A cargo pod hangs under an aircraft from four hooks. This cross beam carries the two rear ones. Measure from the middle of its top face, x along the beam.

- Welded on top: two booms 120 wide at x = ±150, and four girder chords 25 wide at x = ±281.5 and ±398.5.
- Hook shafts of 25 mm run fore and aft at x = ±340, 40 below the top. Each turns in a flanged bush, 28 outside, in the rear face.
- Each hook's near face is 42.5 behind the beam's middle plane.
- An M12 × 1 switch sits 36 inboard of each shaft and 20 below it, facing aft.
- A vertical guide cone with a 36 mm shank stands at x = 0 and must be held against tipping.
- Two power plugs hang underneath at x = ±130, each on two M5 screws 90 apart.
- Load: 9.8 kN down at each hook, at 2 g with the cargo stowed at the rear.
- Outdoors. Ten a year.

The beam needs flat faces on top, behind and below, and two walls to hold the cone upright. A square hollow section gives all of these, so I saw it from 80 × 80 × 5 in 6061 and drill it.

The length is 840. The outer chords end at x = ±411, which leaves 9 mm for their welds. The rear face is 40 from the middle plane, so the hook has 2.5 mm of room for the bush's flange.

Each hook hangs between two chords 117 apart. Bending is 9.8 kN × 117 / 4 = 287 N m, only 8 MPa in this section. The wall at the bush decides the thickness: 9,800 / (28 × 5) = 70 MPa of bearing pressure.

The 28 mm bores go through both walls, so the shaft passes, and have a 0.5 mm lead-in at the rear. The 36 mm hole also goes through both walls, so the cone's shank bears at two heights. The switch and plug holes pierce one wall only. They are tapped M12 × 1 and M5, and drawn plain at 12 and 5 mm.

The model, in CadQuery:

```python
"""Rear beam. The origin is the middle of the section, 40 below the top face; -y points aft and z up."""

import cadquery as cq

LEAD = 0.5
CROSS = 80
CROSS_WALL = 5
CROSS_L = 840
HOOK_X = 340
LATCH_BUSH = (25.05, 28, 16.5, 35, 1.5)
SWITCH_AT = (-36, -20)
CONE_SHANK = 36
PLUG_X = 130
PLUG_EARS = 90
BOTH = (-1, 1)

# A hollow section
piece = (
    cq.Workplane("YZ")
    .rect(CROSS, CROSS)
    .rect(CROSS - 2 * CROSS_WALL, CROSS - 2 * CROSS_WALL)
    .extrude(CROSS_L / 2, both=True)
)

# Latch bush bores, with chamfered mouths, and switch holes in the aft wall
piece = (
    piece.faces("<Y")
    .workplane(origin=(0, 0, 0))
    .pushPoints([(s * HOOK_X, 0) for s in BOTH])
    .cskHole(LATCH_BUSH[1], LATCH_BUSH[1] + 2 * LEAD, 90)
    .faces("<Y")
    .workplane(origin=(0, 0, 0))
    .pushPoints([(s * (HOOK_X + SWITCH_AT[0]), SWITCH_AT[1]) for s in BOTH])
    .hole(12, CROSS_WALL)
)

# Cone shank through both walls, and plug screw holes in the bottom wall
piece = (
    piece.faces("<Z")
    .workplane(origin=(0, 0, 0))
    .hole(CONE_SHANK)
    .faces("<Z")
    .workplane(origin=(0, 0, 0))
    .pushPoints([(k * PLUG_X + s * PLUG_EARS / 2, 0) for s in BOTH for k in BOTH])
    .hole(5, CROSS_WALL)
)

result = piece
```
